The job: floor and both end walls of the tank in which a greenhouse fogger makes its fog. x runs from the cabinet's rear face, y from the middle, z from the ground.

Flat side walls with inner faces at y ±109 will be welded on. An atomizer, 328 × 85 × 28 and 1.9 kg, stands on the floor at z 546, centred at x 282. Liquid with disinfectant stands at z 604, 3.6 kg of it. Air arrives from a box that is welded against the rear end wall at x 100, covering y ±100 and z 628 to 758; it leaves through a throat of 102 mm bore. Liquid mustn't reach the box even when the machine leans 16°.

The lid's gasket lies at z 764, with M4 screws at x 90 and 460, y ±65. An 8 mm hose tail with 6 mm bore is welded under the floor at (425, −60). 400 a year.

One folded strip gives floor, ends and gasket lips without a weld across the wet floor. It is 316 stainless, because it stands in disinfectant, 1 mm thick, laser-cut, and passivated after welding.

The ends stand 348 mm apart inside, which leaves the atomizer 17 mm at one end and 3 at the other. Both top edges turn outwards as lips, 20 mm wide overall, at the gasket's level. Each has two 5.4 holes for clinch nuts, outside the wet space.

The air slot is 192 × 45, about 8,600 mm², so it is no tighter than the throat's 8,170. Its sill is at z 709, 105 mm above the liquid. A lean of 16° raises the liquid at the end wall by 175 × tan 16° = 50 mm. The drain is a plain 6 mm hole; with the tail welded below, nothing stands proud of the floor.

The model, in build123d:

```python
"""Chamber trough."""

from build123d import *

SKIN = 1
CLINCH = {3: (4.2, 6.3, 1.5), 4: (5.4, 7.9, 2), 5: (6.4, 8.7, 2), 6: (8.7, 11, 4)}  # self-clinching nuts: hole, body, height
TUB_X0 = 100
TUB_X1 = 450
TUB_HALF = 110
TUB_Z = 545
TUB_TOP = 764
TUB_LIP = 20
TUB_IN = TUB_HALF - SKIN
END_LID_SCREWS = [(x, y, TUB_TOP) for x in (TUB_X0 - 10, TUB_X1 + 10) for y in (-65, 65)]
AIR_SLOT, AIR_SILL = (192, 45), 709  # the sill lies 105 above the liquid, which reaches it at a tilt of 30 degrees
DRAIN_Y = -60
DRAIN_BORE = 6
DRAIN_AT = (425, DRAIN_Y, TUB_Z)
UP = (0, 0, 1)
FORE = (1, 0, 0)
RIGHT = (0, -1, 0)


def at(point, way=UP, out=0, across=None):
    """The place at point, moved out along way, with its z along way and its x along across."""
    return Location(Plane(Vector(point) + Vector(way) * out, across or (RIGHT if abs(way[0]) > 0.99 else FORE), way))


def bent_section(points, t, radii):
    """Sheet of thickness t that lies to the left of points, with these inside radii at its bends."""
    points = [Vector(p) for p in points]
    ways = [(b - a).normalized() for a, b in zip(points, points[1:])]
    lefts = [Vector(-w.Y, w.X) for w in ways]
    backs = [p + (a + b) * (t / (1 + a.dot(b))) for p, a, b in zip(points, lefts[:1] + lefts, lefts + lefts[-1:])]
    with BuildSketch() as section:
        Polygon(*points, *backs[::-1], align=None)
        for k, r in enumerate(radii, 1):
            inner, outer = (backs[k], points[k]) if ways[k - 1].cross(ways[k]).Z > 0 else (points[k], backs[k])
            fillet(section.vertices().sort_by_distance(inner)[0], r)
            fillet(section.vertices().sort_by_distance(outer)[0], r + t)
    return section.sketch


def fold(plane, points, t, start, end, r=None):
    """Extrudes a bent section from start to end along the axis that stands on plane."""
    way = Vector(*map(abs, plane.z_dir))
    extrude(Pos(way * start) * (plane * bent_section(points, t, [r or t] * (len(points) - 2))), amount=end - start, dir=way)


def holes(points, d, way, depth=12):
    with Locations(*[at(p, way) for p in points]):
        Cylinder(d / 2, depth, mode=Mode.SUBTRACT)


x0, x1, z = TUB_X0, TUB_X1, TUB_TOP - SKIN
with BuildPart() as trough:
    fold(Plane.XZ, [(x0 + SKIN - TUB_LIP, z), (x0, z), (x0, TUB_Z), (x1, TUB_Z), (x1, z), (x1 - SKIN + TUB_LIP, z)], SKIN, -TUB_IN, TUB_IN)
    with BuildSketch(Plane.YZ.offset(x0)):
        with Locations((0, AIR_SILL + AIR_SLOT[1] / 2)):
            RectangleRounded(*AIR_SLOT, 6)
    extrude(amount=SKIN, mode=Mode.SUBTRACT)
    holes(END_LID_SCREWS, CLINCH[4][0], UP)
    holes([DRAIN_AT], DRAIN_BORE, UP)

result = trough.part
```
